Design the floor of the battery bay on a toy quadcopter. Take the craft's axis as x = y = 0 and heights from the ground; millimetres throughout.

The panel lies against the hull's underside at z 13.2, in a rebate 51.2 long (x) and 27.8 wide. Seen from above, the hull's sides are hollow, with a radius of 45, and their middles lie 24.6 from the axis. Four hull bosses for 1.4 screws stand at (±22.25, ±12). The bay above is 20.8 wide and ends at x = -23. A 10 g cell slides over the panel from the +x side.

The battery door stands on the +x edge with two toes, each 3.0 wide, at y = ±6.5 and from x = 22.3 to 23.6. They reach down to z 12.3. In a crash the cell pushes the door outward, and the toes together pass about 22 N to this panel. The craft can land on its belly. 50,000 a year.

A 1 mm ABS plate, 49.6 x 27.6 with 2 mm corners, lies in the rebate. It is injection moulded, since slots, holes and rib then cost no further work. The middles of its ends follow the hull's hollow sides.

The door's toes stand in two slots, 1.7 x 3.3. They go right through, because a floor under the toes would be only about 0.1 thick and would not fill. About 1 mm of plate remains outside each slot to take the toes' push.

A rib 1.2 high and 11 long stands just inside the bay's closed end and locates the panel there. The inner face is otherwise flat, so nothing catches the cell as it slides in. Four 1.6 holes clear the screws, and the lower edge is rounded by 0.3.

The model, in CadQuery:

```python
"""Belly panel."""

import cadquery as cq

DRAFT = 1.0
SIDE = 24.6  # centre to the middle of a hollow side
SIDE_R = 45.0
BOX_W = 27.6
BOX_R = 2.0
BOX_Z = 13.2
BAY_END = -23.0
BELLY_SCREWS = [(x, y) for x in (22.25, -22.25) for y in (12.0, -12.0)]  # their bosses stand beside the bay
PANEL_L, PANEL_Z = 49.6, 12.2
DOOR_X = 23.6
DOOR_T = 1.3
DOOR_PLAY = 0.15
TOE_W = 3.0
TOE_Y = 6.5
CLEAR_D = 1.6

hollows = (
    cq.Workplane("XY", origin=(0, 0, PANEL_Z - 1))
    .pushPoints([(SIDE + SIDE_R, 0), (-SIDE - SIDE_R, 0)])
    .circle(SIDE_R + 0.1)
    .extrude(BOX_Z - PANEL_Z + 2)
)
panel = (
    cq.Workplane("XY", origin=(0, 0, PANEL_Z))
    .rect(PANEL_L, BOX_W)
    .extrude(BOX_Z - PANEL_Z)
    .edges("|Z")
    .fillet(BOX_R)
    .cut(hollows)
    .faces("<Z")
    .edges()
    .fillet(0.3)
)

# Rib that locates it in the bay's closed end
rib = (
    cq.Workplane("XY", origin=(BAY_END + 1.1 / 2, 0, BOX_Z))
    .rect(1.1, 2 * 5.5)
    .extrude(1.2, taper=DRAFT)
)
panel = panel.union(rib)

# Slots for the door's toes, right through because a floor under them would not fill
slots = (
    cq.Workplane("XY", origin=(DOOR_X + 0.1 - (DOOR_T + 0.4) / 2, 0, PANEL_Z))
    .pushPoints([(0, TOE_Y), (0, -TOE_Y)])
    .box(DOOR_T + 0.4, TOE_W + 2 * DOOR_PLAY, 3)
)
panel = panel.cut(slots)

result = (
    panel.copyWorkplane(cq.Workplane("XY", origin=(0, 0, BOX_Z)))
    .pushPoints(BELLY_SCREWS)
    .hole(CLEAR_D)
)
```
